- For a quiet garage door motor: the wheel that a steel worm drives, fixed for good to the output shaft.
- Datum: shaft axis, middle plane z = 0.
- Worm: two starts, right hand, normal module 1.5, pitch diameter 8.8, tips 11.8, axis 34 away at 90°. Ratio 18.5:1. Its thread is thinned, with 3.06 of axial gap at the pitch diameter, and 0.25 of that must remain as play.
- Shaft head: knurled, 11.8 across, z = -8.5 to 5.9, with a groove 9.97 across from z = -1.5 to 1.5. A shim of 16 outside runs against the wheel at z = 5.9.
- Room: radius 31.5, from z = -10.5 to 8.5. Behind that the cover's gasket reaches in to radius 27.5. In front, the housing's hub ends at z = 8, and the flange of the output bush on it, 16 across, at z = 6.5.
- Load: 4 N m at 160 rpm, 10 N m at the peak, both ways, greased, warm after long runs.
- 50,000 a year.

Quiet running against steel suggests acetal. It is moulded on the shaft's head, where it grips the knurl, fills the groove and cannot shift endwise. The teeth are then hobbed on that shaft, so they run true.

Two starts and 18.5:1 mean 37 teeth. The wheel is 61.6 mm across and 12 mm wide. The thin worm thread leaves room for teeth 0.3 mm thicker than standard. At 10 N m the tooth force is 339 N, and one tooth alone would see about 40 MPa at its root.

Thick acetal shrinks into voids, so the body is cored. A 2.6 mm web joins the 18 mm hub to the rim, with six ribs of 1.5 mm on each face, staggered from side to side. The rim is still 4.5 mm deep under the teeth. A 2 mm pin from each face under every tooth's middle thins it and leaves a 1.2 mm floor between the two.

The hub's face is cut back to z = 5.9 for the shim.

The part in CadQuery (millimetres):

```python
"""Worm wheel."""

import math
import cadquery as cq

DRAFT = 1.5
MODULE, STARTS, TEETH, SHIFT, PRESSURE_ANGLE = 1.5, 2, 37, 0.05, 20
WORM_PITCH_D = 8.8
LEAD_ANGLE = math.degrees(math.asin(STARTS * MODULE / WORM_PITCH_D))
AXIAL_MODULE = MODULE / math.cos(math.radians(LEAD_ANGLE))
FLANK = math.tan(math.radians(PRESSURE_ANGLE)) * AXIAL_MODULE / MODULE
TOOTH_GAIN = 0.3  # the acetal teeth are so much thicker than standard, and the steel thread thinner
WHEEL_PITCH_D = TEETH * AXIAL_MODULE
WHEEL_D, WHEEL_W, WHEEL_RIM_D, WHEEL_WEB, WHEEL_HUB_D, WHEEL_RIBS, WHEEL_RIB_T = 61.6, 12, 46.5, 2.6, 18, 6, 1.5
RIM_CORE_D, RIM_CORE_R, RIM_CORE_FLOOR, RIM_CORE_TAPER = 2, 25.7, 1.2, 0.07  # a pin from each face under every tooth's middle lets the deep rim cool without voids
WHEEL_LEAD = math.pi * WHEEL_PITCH_D / math.tan(math.radians(LEAD_ANGLE))
HUB_INNER_Z = 8
ROOT_R = 0.6
BUSH, BUSH_FLANGE = (10, 13, 10), (16, 1.5)  # ISO 2795
SHIM = (10.1, 16, 0.5)
JOURNAL_D = BUSH[0] - 0.03
HEAD_D, HEAD_BACK, HEAD_GROOVE, END_PLAY = 11.8, -8.5, (-1.5, 1.5), 0.1
HEAD_Z = HUB_INNER_Z - BUSH_FLANGE[1] - SHIM[2] - END_PLAY


def polar(r, degrees):
    return r * math.cos(math.radians(degrees)), r * math.sin(math.radians(degrees))


def turned(points):
    """A profile of (radius, z) points revolved about z."""
    return cq.Workplane("XZ").polyline(points).close().revolve(360, (0, 0, 0), (0, 1, 0))


def head_groove():
    (low, high), head, journal = HEAD_GROOVE, HEAD_D / 2, JOURNAL_D / 2
    return [(head, low), (journal, low), (journal, high), (head, high)]


def wheel_teeth():
    """The toothed blank, with a tooth on +x at z = 0."""
    pitch, tip = WHEEL_PITCH_D / 2, WHEEL_D / 2
    root, base = pitch + (SHIFT - 1.25) * MODULE, pitch * math.cos(math.atan(FLANK))
    thickness = math.pi * AXIAL_MODULE / 2 + 2 * SHIFT * MODULE * FLANK + TOOTH_GAIN

    def involute(r):
        return math.tan(math.acos(base / r)) - math.acos(base / r)

    def flank(r, middle, side):
        return polar(r, middle + side * math.degrees(thickness / WHEEL_PITCH_D + involute(pitch) - involute(r)))

    section = cq.Workplane("XY", origin=(0, 0, -WHEEL_W / 2)).moveTo(*flank(root, 0, -1))
    for k in range(TEETH):
        middle = 360 * k / TEETH
        section = (
            section
            .threePointArc(flank((root + tip) / 2, middle, -1), flank(tip, middle, -1))
            .threePointArc(polar(tip, middle), flank(tip, middle, 1))
            .threePointArc(flank((root + tip) / 2, middle, 1), flank(root, middle, 1))
            .threePointArc(polar(root, middle + 180 / TEETH), flank(root, middle + 360 / TEETH, -1))
        )
    twist = 360 * WHEEL_W / WHEEL_LEAD
    return section.close().twistExtrude(WHEEL_W, twist).rotate((0, 0, 0), (0, 0, 1), -twist / 2)


def wheel_pockets():
    """What the mould cores out of the wheel between its ribs, staggered from side to side, and out of its rim."""
    floors = cq.Sketch().circle(WHEEL_RIM_D / 2).circle(WHEEL_HUB_D / 2, mode="s")
    for k in range(WHEEL_RIBS // 2):
        floors = floors.rect(WHEEL_D, WHEEL_RIB_T, angle=360 * k / WHEEL_RIBS, mode="s")
    floors = floors.vertices().fillet(1.2)
    pockets = (
        cq.Workplane("XY", origin=(0, 0, WHEEL_WEB / 2))
        .placeSketch(floors)
        .extrude(WHEEL_W / 2, taper=-DRAFT)
        .edges("<Z")
        .fillet(ROOT_R)
        .rotate((0, 0, 0), (0, 0, 1), 90 / WHEEL_RIBS)
    )

    r, floor, mouth = RIM_CORE_D / 2, RIM_CORE_FLOOR / 2, WHEEL_W / 2 + 1
    pin = (
        turned([(0, floor), (r, floor), (r + RIM_CORE_TAPER, mouth), (0, mouth)])
        .edges("<Z")
        .fillet(ROOT_R / 2)
        .val()
    )
    pins = cq.Workplane("XY").polarArray(RIM_CORE_R, 0, 360, TEETH).eachpoint(lambda loc: pin.moved(loc))

    side = pockets.union(pins)
    return side.union(side.rotate((0, 0, 0), (1, 0, 0), 180))


def wheel_bore():
    """The room of the output shaft's knurled head, whose groove keys the wheel endwise."""
    head = HEAD_D / 2
    return turned([(0, HEAD_BACK), (head, HEAD_BACK), *head_groove(), (head, WHEEL_W), (0, WHEEL_W)])


result = (
    wheel_teeth()
    .cut(wheel_pockets())
    .cut(cq.Workplane("XY", origin=(0, 0, HEAD_Z)).circle(WHEEL_HUB_D / 2 + 1).extrude(1))
    .cut(wheel_bore())
)
```
